An angle sensor's stator sits in a round cup. It must turn by hand for setting and then be held firmly. Three equal clamps do this. Radii are from the motor's axis, heights from the sensor's step.

- The step is a ring from radius 24.5 to 26.2 mm, at height 0. Inside it the sensor's body rises 12 mm.
- An M3 thread for each clamp lies at radius 30 mm. The cup's face around it is 0.5 mm below the step.
- Outside the thread, from radius 34 to 35.75 mm, the cup has a heel at height 0.
- The screw is tightened to 0.6 N m, about 1,000 N.
- A plastic hood over the sensor leaves 8.5 mm of height here.
- 12,000 a year.

The clamp has to press on the step and not on the cup's face, so it bridges from the step to the heel, both at one height. The 0.5 mm under its middle means it can't bottom and leave the sensor loose.

A round washer does this at any angle, and nobody has to align it while setting. At 10.5 mm across it laps the step by about 1.4 mm and the heel by about 1.2, and still clears the sensor's body.

It works as a short beam. With 1,000 N in the middle of a 7.8 mm span, and 7.1 mm of width left beside the 3.4 mm hole, 2.5 mm of thickness gives about 260 MPa. At 2 mm it would be 410, too near yield for this steel.

It is turned and parted from 11SMnPb30 bar, tumbled to take off burrs, and zinc plated.

CAD program (CadQuery, mm):

```python
"""Resolver clamp. A thick washer that bridges from the resolver's step to the heel outside its screw, and so can't bottom on the cup.

The origin lies on the screw's axis, level with step and heel. z points down into the cup, so the washer's top is at -z.
"""

import cadquery as cq

M3_CLEAR = 3.4
CLEAT_D, CLEAT_T = 10.5, 2.5


clamp = (
    cq.Workplane("XY")
    .circle(CLEAT_D / 2)
    .circle(M3_CLEAR / 2)
    .extrude(-CLEAT_T)
)

result = clamp
```
